- Swinging finger of an air gripper: a cross pin moves it, and the user's jaw bolts to it.
- Datum: pivot axis, with the finger upright and the slot's middle plane as centre. Fixed pivot pin 3.97 mm; slot walls 12.06 mm apart, less 0.025 mm for their hard coat; slot floor 6.5 mm below.
- The 3.03 mm drive pin moves vertically, 15 mm to one side of the pivot, from 1.5 mm below it to 4.2 mm above. It reaches 5.8 mm to each side of the middle plane.
- The pin sits in a tongue 4 mm thick and 9.4 mm wide. Below it the piston rod is round, 9.93 mm across, up to 5.3 mm below the pin; only the fingers keep it from turning. An identical finger, turned half round, uses the pin's other end.
- Jaw: two M4 screws, 18.5 and 28.5 mm above the pivot.
- Load at 7 bar: 114 N from the pin, balanced by about 60 N at 30 mm up.
- Greased, 0 to 60 °C, 80 cycles a minute. 3,000 a year.

The pin presses on a short line with about 890 MPa, so the running faces must be hard while the jaw threads stay tough. I mill the finger from 16MnCr5 flat bar, case-harden only fork and eye, then grind them.

The arm is full width for 8.5 mm. Beyond that only a 3.94 mm layer remains on one side, 0.05 mm clear of the tongue, which leaves the other side for the second finger. An open fork lets the pin slide the 0.6 mm that the swing asks for, and lets the finger be pushed onto the pin from the side.

The fork is 3.07 mm wide, with a 3.2 mm round end as run-out for the wheel. The upper prong is 1.4 mm thick there. Its bending stress is highest 0.6 mm nearer the pivot, at about 150 MPa. The blade is 7 mm thick and ends 4 mm beyond the outer jaw screw. At 11.98 mm wide, it is guided by the slot walls.

The model, in FreeCAD:

```python
"""Finger."""

from math import sqrt

import FreeCAD as App
import Part
from FreeCAD import Vector

M4 = (4, 0.7, 3.3, 4.5)
EDGE = 0.3  # broken edges and lead-ins
PIVOT_D = 4
FINGER_W, FINGER_T, FINGER_L = 11.98, 7, 32.5
HEEL, HEEL_CHAMFER = 3.5, 1.2
ARM_L, ARM_TOP, ARM_CHAMFER, ROOT_R = 18, 3, 0.6, 2.2
LAP_X, LAP_R = 8.5, 1  # from LAP_X on the arm is thinned to pass the rod's tongue
LAP_PLAY = 0.05  # the tongue runs between the ground faces of both arms, which keep the rod from turning
FORK_PLAY, FORK_X = 0.04, 14.2  # FORK_X: centre of the fork's round end
FORK_END_D = 3.2  # wider than the fork, as a run-out for the wheel that grinds its flanks
EYE_SINK = 4.6
JAW_FROM_TIP, JAW_PITCH = 4, 10  # ISO M4 threads for the user's jaws
DRIVE_D = 3
DRIVE_PRESS = 0.03
TONGUE_T = 4
FORK_W = DRIVE_D + DRIVE_PRESS + FORK_PLAY
LAP_Y = TONGUE_T / 2 + LAP_PLAY
JAW_HOLES = [FINGER_L - JAW_FROM_TIP, FINGER_L - JAW_FROM_TIP - JAW_PITCH]


def finger_outline():
    """Corners (x, z, radius) of the right finger, anticlockwise from its heel."""
    half = FINGER_T / 2
    return [(half - HEEL_CHAMFER, -HEEL, 0), (half, HEEL_CHAMFER - HEEL, 0),
            (half, FINGER_L - EDGE, 0), (half - EDGE, FINGER_L, 0), (EDGE - half, FINGER_L, 0), (-half, FINGER_L - EDGE, 0),
            (-half, ARM_TOP, ROOT_R), (ARM_CHAMFER - ARM_L, ARM_TOP, 0), (-ARM_L, ARM_TOP - ARM_CHAMFER, 0),
            (-ARM_L, ARM_CHAMFER - HEEL, 0), (ARM_CHAMFER - ARM_L, -HEEL, 0)]


def fork_outline(width=FORK_W):
    """Corners (x, z) of the fork's upper flank, from its round end out to its lead-in."""
    start = FORK_X + sqrt(FORK_END_D**2 - width**2) / 2
    return [(-start, width / 2), (EDGE - ARM_L, width / 2), (-ARM_L, width / 2 + EDGE)]


def edges_at(shape, centre):
    """Edges of the shape that have their middle at centre."""
    return [e for e in shape.Edges if e.CenterOfMass.isEqual(centre, 1e-4)]


def countersunk_hole(centre, axis, length, diameter, sink_diameter):
    """Cutters for a through hole about centre, countersunk at 90 degrees from both sides."""
    start, end = centre - axis * (length / 2), centre + axis * (length / 2)
    sink = sink_diameter / 2
    return [Part.makeCylinder(diameter / 2, length, start, axis),
            Part.makeCone(sink, 0, sink, start, axis),
            Part.makeCone(sink, 0, sink, end, axis * -1)]


# Bell crank
points = [Vector(x, -FINGER_W / 2, z) for x, z, _ in finger_outline()]
crank = Part.Face(Part.makePolygon(points + points[:1]))
finger = crank.extrude(Vector(0, FINGER_W, 0))
finger = finger.makeFillet(ROOT_R, edges_at(finger, Vector(-FINGER_T / 2, 0, ARM_TOP)))
sides = [e for e in finger.Edges if abs(e.CenterOfMass.y) > FINGER_W / 2 - 0.001]
finger = finger.makeChamfer(EDGE, sides)

# The arm keeps only its rear part, which runs between cheek and tongue and has a lead-in at its tip
points = [Vector(x, y, -HEEL - EDGE) for x, y in [
    (-LAP_X, -FINGER_W), (-LAP_X, LAP_Y), (EDGE - ARM_L, LAP_Y), (-ARM_L - EDGE, LAP_Y + 2 * EDGE),
    (-ARM_L - EDGE, -FINGER_W)]]
lap = Part.Face(Part.makePolygon(points + points[:1])).extrude(Vector(0, 0, 2 * (HEEL + EDGE)))
lap = lap.makeFillet(LAP_R, edges_at(lap, Vector(-LAP_X, LAP_Y, 0)))
finger = finger.cut(lap)

# Fork for the drive pin
points = [Vector(x, -FINGER_W / 2, z)
          for x, z in fork_outline() + [(x, -z) for x, z in reversed(fork_outline())]]
round_end = Part.Arc(points[-1], Vector(FORK_END_D / 2 - FORK_X, -FINGER_W / 2, 0), points[0])
fork = Part.Face(Part.Wire(Part.makePolygon(points).Edges + [round_end.toShape()]))
finger = finger.cut(fork.extrude(Vector(0, FINGER_W, 0)))

# Pivot eye and jaw threads, countersunk from both sides
holes = countersunk_hole(Vector(0, 0, 0), Vector(0, 1, 0), FINGER_W, PIVOT_D, EYE_SINK)
for z in JAW_HOLES:
    holes += countersunk_hole(Vector(0, 0, z), Vector(1, 0, 0), FINGER_T, M4[0], M4[3])
for hole in holes:
    finger = finger.cut(hole)

result = finger.removeSplitter()
Part.show(result)
```
